- Rocking lever that turns a cam's motion into the push that shuts a packer's sealing jaws. Datum: its pivot axis.
- Pivot: a hub tube 48 mm across, fixed in the lever.
- Output: the ball of a link, held by an M12 bolt, 235 mm from the pivot.
- Input: a cam roller 140 mm from the pivot, on the opposite face. Seen from the link's side it stands 40.3° clockwise of the output.
- The roller's stud is 12 mm across. Its plain shank is 11 mm long, followed by thread to 25 mm, with a thin nut of 6 mm.
- The cam's face runs 1.5 mm from the lever's roller side.
- The link resists with up to 1.2 kN as the jaws meet, and about 3 kN if something is caught between them. The lever swings 11°, up to 32 times a minute.
- Greasy, enclosed space.
- 30 a year.

Both arms lie in one plane and the cam leaves only 1.5 mm, so the lever is a flat plate, laser-cut from S355. It is 12 mm thick: more than the stud's 11 mm plain shank, so that the nut clamps the plate and not the shank's end.

The outline is drawn tight round the pivot (radius 36), the roller (18) and the link's end (14). A web joins the two arms out to 150 mm, so the force passes between them without going round the hub.

The worst section is across the 48.3 mm hub hole. There 1,200 × 235 = 282 Nm on 7,240 mm³ gives 39 MPa, which is low enough for millions of strokes. The rare 3 kN brings 97 MPa, which S355 stands. The roller's hole is reamed to 12 mm, as play there would become lost jaw travel. The link's hole is tapped M12.

CAD program (CadQuery, mm):

```python
"""Jaw lever."""

from math import acos, atan2, cos, degrees, radians, sin, sqrt
import cadquery as cq

X, Z = cq.Vector(1, 0, 0), cq.Vector(0, 0, 1)
LEAD = 0.5  # lead-in chamfer
TUBE_X = 85
CAM = cq.Vector(-212, 313)
LEVER_T = 12
GROOVE_R = 89
ROD_ENDS = {12: (22.2, 16, 12, 32, 50, 22), 16: (28.6, 21, 15, 42, 64, 28)}  # ISO 12240-4 K: ball, its width, the eye's width and diameter, length, thread
JAW_GAP = 130
JAW_T = 18
SQUEEZE = 3
INSULATOR_T = 4
HOLDER_T = 20
CROSSHEAD_T = 25
LUG_REACH = 15
JAW_SPRING = (4.5, 31, 8, 97, 78)  # wire, outside, coils, free, fitted: the pair seals with 1230 N
CRANK_R = 60
TOGGLE_LINK = 100
CRANK_SHUT = 4
SPLINE_ARM, SPLINE_LEVER_Z, SPLINE_LEVER_T = 38, 447, 16
JAW_LINK = 150
JAW_PIVOT = cq.Vector(-350, 235)
JAW_LINK_ARM = 235
ROLLER_ARM = 140
JAW_LEVER_Y = 54.5
HUB_D = 48


def polar(r, angle):
    return cq.Vector(r * cos(radians(angle)), r * sin(radians(angle)))


def heading(v):
    return degrees(atan2(v.y, v.x))


def meet(a, ra, b, rb, turn=1):
    """The point at ra from a and rb from b, to the left (1) or right (-1) of the line from a to b."""
    d = (b - a).Length
    return a + polar(ra, heading(b - a) + turn * degrees(acos((ra**2 + d**2 - rb**2) / (2 * ra * d))))


def jaw_train(angle):
    """The two balls of the jaw link for one heading of the spline lever: on that lever, and on the jaw lever in side view."""
    pin = CRANK + polar(SPLINE_ARM, angle) + Z * SPLINE_PIN_Z
    return pin, meet(JAW_PIVOT, JAW_LINK_ARM, cq.Vector(pin.x, pin.z), sqrt(JAW_LINK**2 - (pin.y - JAW_LINK_Y) ** 2))


REAR_JAW_X = TUBE_X - JAW_GAP / 2
HOLDER_X = REAR_JAW_X - JAW_T - INSULATOR_T - HOLDER_T
CROSSHEAD_X = HOLDER_X - JAW_SPRING[4] - CROSSHEAD_T
JAW_TRAVEL = (JAW_GAP + SQUEEZE) / 2
TOGGLE_OPEN = polar(CRANK_R, CRANK_SHUT).x + sqrt(TOGGLE_LINK**2 - polar(CRANK_R, CRANK_SHUT).y ** 2) - JAW_TRAVEL
CRANK_PIN = meet(cq.Vector(0, 0, 0), CRANK_R, X * TOGGLE_OPEN, TOGGLE_LINK)
CRANK_OPEN = heading(CRANK_PIN)
CRANK = cq.Vector(CROSSHEAD_X - LUG_REACH - TOGGLE_OPEN, 0)
SPLINE_OPEN = 90 + (CRANK_OPEN - CRANK_SHUT) / 2
SPLINE_PIN_Z = SPLINE_LEVER_Z + SPLINE_LEVER_T + 2.5 + ROD_ENDS[12][1] / 2
JAW_LINK_Y = JAW_LEVER_Y - LEVER_T - ROD_ENDS[12][1] / 2
SPLINE_PIN, JAW_TOP = jaw_train(SPLINE_OPEN)
JAW_ANGLE = heading(JAW_TOP - JAW_PIVOT)
JAW_ROLLER = meet(JAW_PIVOT, ROLLER_ARM, CAM, GROOVE_R)


def eyes(*circles):
    """The outline drawn tight round circles (centre, radius) that are listed anticlockwise."""
    circles = [(cq.Vector(c), r) for c, r in circles]
    pairs = list(zip(circles, circles[1:] + circles[:1]))
    normals = [heading(b - a) - degrees(acos((ra - rb) / (b - a).Length)) for (a, ra), (b, rb) in pairs]
    outline = cq.Workplane("XY")
    for k, (c, r) in enumerate(circles):
        sweep = (normals[k] - normals[k - 1]) % 360
        start, middle, end = (c + polar(r, normals[k] - sweep * f) for f in (1, 0.5, 0))
        outline = outline.lineTo(start.x, start.y) if k else outline.moveTo(start.x, start.y)
        outline = outline.threePointArc((middle.x, middle.y), (end.x, end.y))
    return outline.close()


roller_pin = polar(ROLLER_ARM, heading(JAW_ROLLER - JAW_PIVOT) - JAW_ANGLE)

result = (
    eyes(((0, 0), 36), (roller_pin, 18), ((150, 0), 18))
    .extrude(LEVER_T)
    .union(eyes(((0, 0), 36), ((JAW_LINK_ARM, 0), 14)).extrude(LEVER_T))
    .faces(">Z")
    .workplane(origin=(0, 0, LEVER_T))
    .hole(HUB_D + 0.3)
    .pushPoints([(roller_pin.x, roller_pin.y)])
    .cskHole(12, 12 + 2 * LEAD, 90)
    .pushPoints([(JAW_LINK_ARM, 0)])
    .hole(12)
)
```
